Test tubes of 110, 100 or 75 mm must all bring their mouths to between 123 and 128 mm above the foot of this upright, three of which carry the two sliding plates of a rack, so 1,500 are needed a year. The plates are 8 mm thick with 10.6 mm holes, and each rests on a C-clip and is held down by another, 1.5 mm thick with a 7.3 mm bore and a 6.2 mm mouth, pushed on from the side by hand; at the lowest setting, which suits the 110 mm tubes, the lower plate's underside is 9 mm above the foot and the tubes stand 5 mm higher. An M4 screw comes 8.3 mm up into the foot, a lid hangs 138.5 mm above it, and the user may lift the whole rack, about 8 N, by one upright's top end, up to 100 mm from the rack's middle, amid splashes of water, alcohols and acetonitrile.

The plates need repeatable heights without tools, so the post is a 10 mm rod with a ladder of clip grooves. It is turned from acetal, which is stiff, cuts cleanly and stands splashes; a tailstock supports it while it is grooved.

The grooves are 9.6 mm apart: 8 mm of plate, 1.5 of clip and 0.1 of play. The first starts 7.5 mm up. With 100 mm tubes the lower plate goes up one groove and the mouths stand at 123.6 mm; with 75 mm tubes it goes up four, to 127.4 mm. Thirteen grooves reach nearly to the top, so the upper plate can follow.

Each groove is 2 mm wide and 7.5 mm in diameter. The clip's 7.3 mm bore grips its floor, and a 1.25 mm ledge carries the clip.

The first groove lies round the M4 hole, where 8 N held 100 mm off the axis gives at most 8 x 100 / 38 = 21 MPa, a third of acetal's yield. At 133 mm long, the post stands 9 mm above 110 mm tubes as a grip and 5.5 mm below the lid.

The model, in CadQuery:

```python
"""Post."""

import cadquery as cq

EDGE = 1  # chamfer of the top end
SCREW_D = 4
SCREW_PITCH = 0.7
POST_D = 10
POST_L = 133
POST_TAP = 9.5
POST_DRILL = 11
SLOTS, SLOT_FIRST, SLOT_PITCH, SLOT_W, SLOT_D = 13, 7.5, 9.6, 2, 7.5  # clip grooves


def tapped(part, d, pitch, tap, drill):
    """A blind tapped hole from z = 0 up."""
    thread = cq.Workplane("XY").circle(d / 2).extrude(tap)
    core = cq.Workplane("XY").circle((d - pitch) / 2).extrude(drill)
    return part.cut(thread).cut(core)


post = cq.Workplane("XY").circle(POST_D / 2).extrude(POST_L).edges(">Z").chamfer(EDGE)

for n in range(SLOTS):
    groove = (
        cq.Workplane("XY", origin=(0, 0, SLOT_FIRST + n * SLOT_PITCH))
        .circle(POST_D / 2)
        .circle(SLOT_D / 2)
        .extrude(SLOT_W)
    )
    post = post.cut(groove)

post = tapped(post, SCREW_D, SCREW_PITCH, POST_TAP, POST_DRILL)

result = post
```
